Between a gearbox and a carriage wall we need a part that lets the gearbox be shifted to set backlash, then holds it firmly. Datum: the gearbox's axis.

- Gearbox: flange 90 mm square, spigot 80 mm in diameter and 3 mm high, four M6 threads, 9 mm deep, on a 100 mm circle at the corners.
- Wall: an oblong bore, 50 mm wide along the rack and 51.5 mm long across it. Four M5 threads, at least 10 mm deep, lie 24 mm to either side across the rack and 51 mm up and down along it.
- The pinion on the gearbox's shaft is 42 mm over its teeth and passes through.

Adjustment: 1.5 mm across the rack, none along it. The thrust along the rack reaches 1.4 kN and reverses. Flange and wall may be up to 12 mm apart. The gearbox must be adjustable with the pinion in mesh. Build rate: 300 a year.

The adapter has to slide one way and lock the other. A round pilot, 49.9 mm in diameter and 3 mm high, sits between the flanks of the wall's bore: free across the rack, with 0.1 mm of play along it. About 2 mm of its height bears between the chamfers, and a round pilot meets a straight flank only along a line. With the wall of 6061-T6 too, 1400 / 2 = 700 N/mm on a radius of 25 mm gives a Hertz pressure of √(700 × 38 700 / (π × 25)) = 590 MPa, and the metal begins to yield at about 1.7 × 276 = 470 MPa. So the pilot guides the adapter and is only a backstop: the thrust must be held by the grip of the four M5 screws. Tightened to 4 N m, each pulls about 4 / (0.2 × 0.005) = 4000 N, and with a friction of 0.15 the four hold 4 × 4000 × 0.15 = 2400 N. Thrust and the push of the 20° teeth together come to 1400 / cos 20° = 1490 N, or 373 N a screw. The thrust acts at the pinion's pitch radius of 19.5 mm, so it also twists the adapter: with the screws √(24² + 51²) = 56.4 mm from the axis, that adds up to 1400 × 19.5 / (4 × 56.4) = 121 N a screw. Together that is at most 494 N, and each screw holds 4000 × 0.15 = 600 N.

The four M5 holes are slots with 1.5 mm of travel, with matching sunk seats for the heads. They lie outside the 90 mm flange, so a key reaches them while the teeth are in mesh. That makes the plate 116 mm long and 90 mm wide.

The gearbox screws go in from the wall's side, with heads sunk 6.2 mm so that they clear the wall. The adapter therefore goes on the gearbox first. A recess 3.5 mm deep centres the spigot, and a 44 mm bore clears the pinion by 1 mm all round.

At 10 mm thick it is milled from 6061-T6 from both sides, the second clocked on the bore, and anodised.

The part in build123d (millimetres):

```python
"""Adapter."""

import math
from typing import NamedTuple
from build123d import *

PITCH = {3: 0.5, 4: 0.7, 5: 0.8, 6: 1.0, 8: 1.25, 12: 1.5}
CLEAR = {3: 3.4, 4: 4.5, 5: 5.5, 6: 6.6, 8: 9}
SINK = {3: 6, 4: 8, 5: 9.5, 6: 11, 8: 14}
EDGE, REAM_LEAD = 0.5, 0.3  # chamfer on outlines and lead-ins, and on reamed holes
ADAPTER_L, ADAPTER_T, ADAPTER_CORNER, ADAPTER_GRID, ADAPTER_SINK = 116, 10, 7, (48, 102), 5.2
PILOT_D = 50
PILOT_H = 3
PILOT_PLAY = 0.1
ADAPTER_BORE = 44
GEAR_SINK = 6.2
MESH_SET = 1.5  # the adapter slides this far across the rack to set the backlash
GEAR_SQUARE = 90
GEAR_PCD = 100
GEAR_SPIGOT = 80
SPIGOT_H = 3


class Holes(NamedTuple):
    """Like holes in one face. kind: "tap", "ream", or "clear" for a screw of that size, counterbored by sink."""
    kind: str
    size: float
    face: Plane
    points: list
    depth: float
    blind: bool = False
    sink: float = 0
    pilot_to: float = 0
    fine: float = 0

    @property
    def pitch(self):
        return self.fine or PITCH[self.size]

    @property
    def drilled(self):
        """Depth of the pilot under a blind thread or reamed seat."""
        return self.pilot_to or self.depth + (2.5 * self.pitch if self.kind == "tap" else 1)

    @property
    def pilot(self):
        return self.size - (self.pitch if self.kind == "tap" else 0.2)

    def seats(self, place):
        """Where the heads of the screws bear, once the piece stands at place."""
        return [place * self.face.location * Pos(u, v, -self.sink) for u, v in self.points]


def grid(du, dv, u=0, v=0):
    return [(u + i * du / 2, v + j * dv / 2) for i, j in ((-1, -1), (1, -1), (1, 1), (-1, 1))]


def bolt_square(pcd):
    return grid(pcd / math.sqrt(2), pcd / math.sqrt(2))


def upper(z):
    return Plane.XY.offset(z)


def lower(z=0):
    """A face that looks down; its v runs along -y."""
    return Plane((0, 0, z), (1, 0, 0), (0, 0, -1))


def drill(patterns):
    """Cuts the patterns into the part that is being built."""
    for h in patterns:
        with Locations(h.face), Locations(*h.points):
            if h.kind == "clear":
                Hole(CLEAR[h.size] / 2, h.depth)
                if h.sink:
                    Hole(SINK[h.size] / 2, h.sink)
            else:
                Hole(h.size / 2, h.depth)
                if h.blind:
                    Hole(h.pilot / 2, h.drilled)
                if h.kind == "ream":
                    Cone(h.size / 2, h.size / 2 + REAM_LEAD, REAM_LEAD, align=(Align.CENTER, Align.CENTER, Align.MAX), mode=Mode.SUBTRACT)


def outline(corners):
    """A sketch through corners (u, v) or (u, v, radius), counter-clockwise."""
    with BuildSketch(mode=Mode.PRIVATE) as shape:
        Polygon(*[c[:2] for c in corners], align=None)
        for c in corners:
            if len(c) > 2:
                fillet(shape.vertices().sort_by_distance((*c[:2], 0))[0], c[2])
    return shape.sketch


def cropped(du, dv, corner, u=0):
    """The corners of a rectangle with chamfered corners."""
    a, b = du / 2, dv / 2
    return [(u + p, q) for p, q in ((corner - a, -b), (a - corner, -b), (a, corner - b), (a, b - corner),
                                    (a - corner, b), (corner - a, b), (-a, b - corner), (-a, corner - b))]


def plate(corners, thickness):
    """A plate on z = 0 with both rims chamfered."""
    with BuildPart(mode=Mode.PRIVATE) as blank:
        extrude(outline(corners), thickness)
        levels = blank.edges().group_by(Axis.Z)
        chamfer(levels[0] + levels[-1], EDGE)
    return blank.part


def rims(part, radius, z):
    return [e for e in part.edges().filter_by(GeomType.CIRCLE) if abs(e.radius - radius) < 1e-3 and abs(e.arc_center.Z - z) < 1e-3]


ADAPTER_OUTLINE = cropped(GEAR_SQUARE, ADAPTER_L, ADAPTER_CORNER)
ADAPTER_RECESS = SPIGOT_H + 0.5
ADAPTER_SCREWS = Holes("clear", 5, upper(ADAPTER_T), grid(*ADAPTER_GRID), ADAPTER_T, sink=ADAPTER_SINK)
GEAR_SCREWS = Holes("clear", 6, lower(), bolt_square(GEAR_PCD), ADAPTER_T, sink=GEAR_SINK)
ADAPTER_SLOTS = [(SINK[5], ADAPTER_SINK), (CLEAR[5], ADAPTER_T)]

with BuildPart() as adapter:
    add(plate(ADAPTER_OUTLINE, ADAPTER_T))
    Cylinder((PILOT_D - PILOT_PLAY) / 2, 2 * PILOT_H)
    Hole(ADAPTER_BORE / 2, ADAPTER_T)
    with Locations((0, 0, ADAPTER_T)):
        Hole(GEAR_SPIGOT / 2, ADAPTER_RECESS)
    chamfer(rims(adapter, GEAR_SPIGOT / 2, ADAPTER_T) + rims(adapter, (PILOT_D - PILOT_PLAY) / 2, -PILOT_H), EDGE)
    drill([GEAR_SCREWS])
    for width, depth in ADAPTER_SLOTS:
        with BuildSketch(ADAPTER_SCREWS.face):
            with Locations(*ADAPTER_SCREWS.points):
                SlotCenterToCenter(MESH_SET, width)
        extrude(amount=-depth, mode=Mode.SUBTRACT)

result = adapter.part
```
